A vacuum interrupter for 12 kV breakers needs the lid round its moving stem. All diameters share the stem's axis.

- Vacuum side: a seal ring's foot, flat from 104.2 to 108 mm, and an end shield's foot, flat from 94.8 to 101 mm, are brazed to one plane. A bellows, 52 mm across, must be centred and brazed all round.
- Air side: a nylon guide goes in after brazing. Its 37.9 mm sleeve passes through with 0.1 mm of play and its 48 mm flange rests on the lid. A steel retainer is spot welded over it on a 60 mm circle.
- Loads: air pressure between 46 and 102 mm diameter; a fitter's 200 N on the stem, 49.5 mm beyond the lid; 20 Nm of twist through the retainer.
- The stem carries 2000 A at 50 Hz.
- Brazing reaches 870 °C.
- Vacuum-tight for 20 years; 20,000 a year.

Two flat feet, a bellows and a guide meet on this disc of 304L sheet, 108 mm across and 2.5 mm thick. At 20,000 a year it is blanked, pierced and flattened. 304L spot welds well and is practically non-magnetic, so the stem's alternating field heats it little.

The centre is then bored to 38 mm, because a pierced edge is too rough and tapered for 0.1 mm of play. A bored recess, 52.1 mm across and 0.8 mm deep, centres the bellows. It leaves 1.7 mm of metal, but the retainer's welds lie outside it.

The rim's 1.5 mm radius is on the air side. On the vacuum side it would cut the seal ring's landing from 1.9 mm wide to 0.4.

Air presses with 0.101 x pi/4 x (102² - 46²) = 660 N. The fitter's 200 N x 49.5 mm = 9.9 Nm tilts the guide; bending at the recess is to be tested.

The part in build123d (millimetres):

```python
"""Moving end plate. A recess round the guide's seat takes the bellows' outer cuff."""

from build123d import *

PLATE_D, PLATE_T, PLATE_EDGE = 108, 2.5, 1.5
BRAZE_GAP = 0.1  # on the diameter of every brazed seat
BELLOWS_D = 52
CUFF_L = 0.8
CUFF_SEAT = BELLOWS_D + BRAZE_GAP
GUIDE_SEAT = 38
STANDING = (Align.CENTER, Align.CENTER, Align.MIN)


def end_plate(bore):
    with BuildPart() as plate:
        Cylinder(PLATE_D / 2, PLATE_T, align=STANDING)
        fillet(plate.edges().sort_by(Axis.Z)[-1], PLATE_EDGE)
        Hole(bore / 2)
    return plate.part


with BuildPart() as plate:
    add(end_plate(GUIDE_SEAT))
    Cylinder(CUFF_SEAT / 2, CUFF_L, align=STANDING, mode=Mode.SUBTRACT)

result = plate.part
```
